Two open cubic frames, 200 mm outside, hold a gyroscope rig. This part forms their edges.

- It runs between two 20 mm corner cubes, whose faces are 160 mm apart, and ends flush with their 20 mm square outline.
- One M5 x 12 screw enters each end on the centre line, through a 2 mm wall.
- Brackets, plates and clips must fix with M4 screws at any point along any of the four sides. Their nuts are 8 mm wide and 3.6 mm thick, with a 5.9 mm neck.
- Someone may lift the whole 6.7 kg rig by the middle of one rail.
- Dry indoor use, handled by students.
- 120 a year.

Fixing points anywhere on four sides call for a slotted profile, and 20 x 20 mm matches the cubes. The part is 6063-T6 extrusion bought as stock, sawn to 160 mm and anodised with the threads plugged.

Each slot has a 6.2 mm mouth for the nut's 5.9 mm neck. Behind 1.6 mm lips it widens to 11 mm and leaves 4.4 mm of depth for the 3.6 mm nut.

The profile's 4.2 mm core hole is tapped M5 at both ends, 13 mm deep. The screw reaches 10 mm past the cube's wall, so it can't bottom before it clamps.

Lifting 6.7 kg at mid-length gives 66 x 160 / 4 = 2,640 N mm. With a section modulus of roughly 700 mm³ the stress is under 5 MPa, so stock profile is ample.

The part in OpenSCAD (millimetres):

```openscad
// Rail.

$fn = 96;
eps = 0.01;

M5 = 5;
PROFILE = 20;
BAY = 200;
OUTSIDE = BAY / 2;
INSIDE = OUTSIDE - PROFILE;
RAIL_LENGTH = 2 * INSIDE;
SLOT = 6.2;
SLOT_MOUTH = 0.6;
LIP = 1.6;
SLOT_INSIDE = 11;
SLOT_DEPTH = 6;
SLOT_FLOOR = 5.8;
PROFILE_CORNER = 1.5;
CORE = 4.2;
CORE_THREAD = 13;

module slot_section() {
    face = PROFILE / 2;
    mouth = SLOT / 2;
    room = SLOT_INSIDE / 2;
    side = [
        [mouth + SLOT_MOUTH, face + eps],
        [mouth + SLOT_MOUTH, face],
        [mouth, face - SLOT_MOUTH],
        [mouth, face - LIP],
        [room, face - LIP],
        [room, face - SLOT_DEPTH + room - SLOT_FLOOR / 2],
        [SLOT_FLOOR / 2, face - SLOT_DEPTH]
    ];
    polygon(concat(
        [for (i = [len(side) - 1 : -1 : 0]) side[i]],
        [for (p = side) [-p[0], p[1]]]
    ));
}

module profile_section() {
    difference() {
        offset(r = PROFILE_CORNER)
            square(PROFILE - 2 * PROFILE_CORNER, center = true);
        for (a = [0 : 90 : 270])
            rotate(a) slot_section();
        circle(d = CORE);
    }
}

module rail() {
    difference() {
        linear_extrude(height = RAIL_LENGTH, center = true)
            profile_section();
        for (end = [0, 1])
            mirror([0, 0, end])
                translate([0, 0, RAIL_LENGTH / 2 - CORE_THREAD])
                    cylinder(d = M5, h = CORE_THREAD + eps);
    }
}

rail();
```
